This cover closes the top of the housing round a liquid handler's X drive and keeps drips off it. Origin: mid-width, on the housing's front plane, at the arm's middle height; y to the rear, z up.

The uprights' inner faces are at x ±269. Each has a land 4 mm proud, from y 2 to 140 and up to z 68, its front corner rounded to 16 mm. The lower cover's top edge is at z -33, the rear panel's at z 14. The beam's rear face, y 140.5, has M4 threads at z 29, x -240, -100, 7, 130 and 240; the one at 7 also holds a cable clip.

The arm comes out through the front, z ±30.5. Its left side travels to x -180, and its carriage to x 248 on the right. Inside, screw tips pass at z 66.5. Outside, the Z arm passes 1 mm in front of the front plane.

The cover must come off with the arm in place. Ethanol wiping; 400 yearly.

With the arm in place, the cover can only lift off upward. So the opening for the arm has no lower edge: it is cut from the bottom of the front wall up to z 32, 1.5 mm above the arm. It starts at x -182, 2 mm beyond the arm's furthest position, and runs out at the right end, where the carriage passes. Only a short apron remains at the left, down to the lower cover.

It is one piece of 1.52 mm 5052 sheet, laser-cut, bent and powder coated. The sheet lies round the uprights' lands with 0.5 mm of play, and its 537 mm length leaves 0.5 mm at each upright. The front edge is rolled to 18 mm outside, which follows the lands and stiffens the long strip above the opening. The top passes 2 mm over the moving screw tips.

All five 4.5 mm holes are in the rear flange. A screw head in front would catch the Z arm, which passes 1 mm away.

CAD program (FreeCAD, mm):

```python
"""Upper cover."""

import FreeCAD as App
import Part
from FreeCAD import Vector
import math

REAR = Vector(0, 1, 0)
CLEARANCE = {3: 3.4, 4: 4.5, 5: 5.5}
SHEET = 1.52
DEPTH, TOP, NOSE_R = 142, 70, 18
INSIDE = 269
COVER_HALF = INSIDE - 0.5
SLOT_LEFT = -182
SLOT_TOP = 32
SLOT_BOTTOM = -33
REAR_SEAM = 14
BEAM_REAR = DEPTH - SHEET
Z_CLIP_AT = (18, 29)
CLIP_REACH = 11

SCREWS = {
    "Upper cover screw": [(x, BEAM_REAR, Z_CLIP_AT[1]) for x in (-240, -100, 130, 240)],
    "Z clip screw": [(Z_CLIP_AT[0] - CLIP_REACH, BEAM_REAR, Z_CLIP_AT[1])],
}


def point(y, z):
    return Vector(-COVER_HALF, y, z)


def bend(y, z, r, start, end):
    """Arc about (y, z), between two angles in degrees."""
    angles = [math.radians(a) for a in (start, (start + end) / 2, end)]
    return Part.Arc(*[point(y + r * math.cos(a), z + r * math.sin(a)) for a in angles]).toShape()


def skin(inset):
    """One side of the sheet, from the front's lower edge over the top to the rear seam."""
    front, top, rear = inset, TOP - inset, DEPTH - inset
    rear_r = 2 * SHEET
    return [
        Part.makeLine(point(front, SLOT_BOTTOM + 0.5), point(front, TOP - NOSE_R)),
        bend(NOSE_R, TOP - NOSE_R, NOSE_R - inset, 180, 90),
        Part.makeLine(point(NOSE_R, top), point(DEPTH - rear_r, top)),
        bend(DEPTH - rear_r, TOP - rear_r, rear_r - inset, 90, 0),
        Part.makeLine(point(rear, TOP - rear_r), point(rear, REAR_SEAM + 0.5)),
    ]


# Folded sheet
rear_end = Part.makeLine(point(DEPTH, REAR_SEAM + 0.5), point(DEPTH - SHEET, REAR_SEAM + 0.5))
front_end = Part.makeLine(point(SHEET, SLOT_BOTTOM + 0.5), point(0, SLOT_BOTTOM + 0.5))
section = Part.Wire(skin(0) + [rear_end] + skin(SHEET)[::-1] + [front_end])
cover = Part.Face(section).extrude(Vector(2 * COVER_HALF, 0, 0))

# Slot in the front
slot = Part.makeBox(COVER_HALF - SLOT_LEFT, SHEET, SLOT_TOP - SLOT_BOTTOM, Vector(SLOT_LEFT, 0, SLOT_BOTTOM))
cover = cover.cut(slot)

# Clearance holes
for points in SCREWS.values():
    for p in points:
        cover = cover.cut(Part.makeCylinder(CLEARANCE[4] / 2, SHEET, Vector(*p), REAR))

result = cover
Part.show(result)
```
